We need a piece that keeps the rod gland in the front of a 3.5 MPa oil cylinder. Dealers take it off to change the rod seal, and often put a 10 mm thick mounting plate in its place, under the same nuts.

Datum is the front cover's flat face, 50 mm square, and the cylinder's axis. The gland's Ø35.95 shoulder ends level with that face, with a 0.5 mm chamfer, and its Ø29.95 nose runs on 20 mm ahead. Four M6 tie rods on a 37 mm square stand 19 mm out of the face. Each takes a spring washer 1.6 mm thick and 11.8 mm across, and a nut 5.2 mm high.

Oil pushes the gland outward with 2.9 kN at work and 4.3 kN in the proof test. Indoor use, some oil. Quantity: 2,000 a year.

A flat piece with five holes suits laser-cut S235 plate, faced, then bored and drilled on the mill and blackened.

It is 10 mm thick, as the mounting plate that may replace it, so the tie rods and nuts fit either. With washer and nut on, 2.2 mm of rod still shows. The 50 mm square matches the cover and gives each washer a full seat.

The middle hole is 30 mm, a slip fit over the gland's nose, and its rim holds the shoulder. Between the chamfers about 205 mm² bears, so the proof load gives 4,300/205 = 21 MPa, little for mild steel. The tie-rod holes are 6.6 mm, so the nose does the centring. Both rims of the bore have 0.5 mm chamfers, so the plate starts easily over the nose from either side.

The model, in FreeCAD:

```python
"""Retainer 40."""

import FreeCAD as App
import Part
from FreeCAD import Vector


class Size:
    """What changes with the bore."""

    def __init__(self, cover, tie_square, nose):
        self.cover = cover  # side of the square
        self.tie_square = tie_square
        self.nose = nose  # mounting pilot, f8


BORE_40 = Size(cover=50, tie_square=37, nose=30)
RETAINER = 10  # as thick as the flange that may take its place
EDGE = 0.5
CORNER = 3
TIE_HOLE = 6.6


def rims(part, *places):
    """The round edges about X at these (x, diameter)."""
    return [e for e in part.Edges if isinstance(e.Curve, Part.Circle)
            and any(abs(e.Curve.Center.x - x) + abs(2 * e.Curve.Radius - d) < 1e-4 for x, d in places)]


def tie_points(size):
    half = size.tie_square / 2
    return [(-half, half), (half, half), (half, -half), (-half, -half)]


def square_block(size, length):
    """The covers' square from x = 0, with round corners and chamfered ends."""
    half = size.cover / 2
    block = Part.makeBox(length, size.cover, size.cover, Vector(0, -half, -half))
    block = block.makeFillet(CORNER, [e for e in block.Edges if e.BoundBox.XLength > length / 2])
    return block.makeChamfer(EDGE, [e for e in block.Edges if e.BoundBox.XLength < length / 2])


def tie_holes(size, d, length):
    return [Part.makeCylinder(d / 2, length, Vector(0, y, z), Vector(1, 0, 0)) for y, z in tie_points(size)]


def make_retainer(size):
    """It holds the gland in. A flange goes on in its place, over the same nose and under the same nuts.
    x = 0 is its outer face; the front cover's face lies at x = 10."""
    retainer = square_block(size, RETAINER)
    for hole in tie_holes(size, TIE_HOLE, RETAINER):
        retainer = retainer.cut(hole)
    retainer = retainer.cut(Part.makeCylinder(size.nose / 2, RETAINER, Vector(0, 0, 0), Vector(1, 0, 0)))
    return retainer.makeChamfer(EDGE, rims(retainer, (0, size.nose), (RETAINER, size.nose)))


result = make_retainer(BORE_40)
Part.show(result)
```
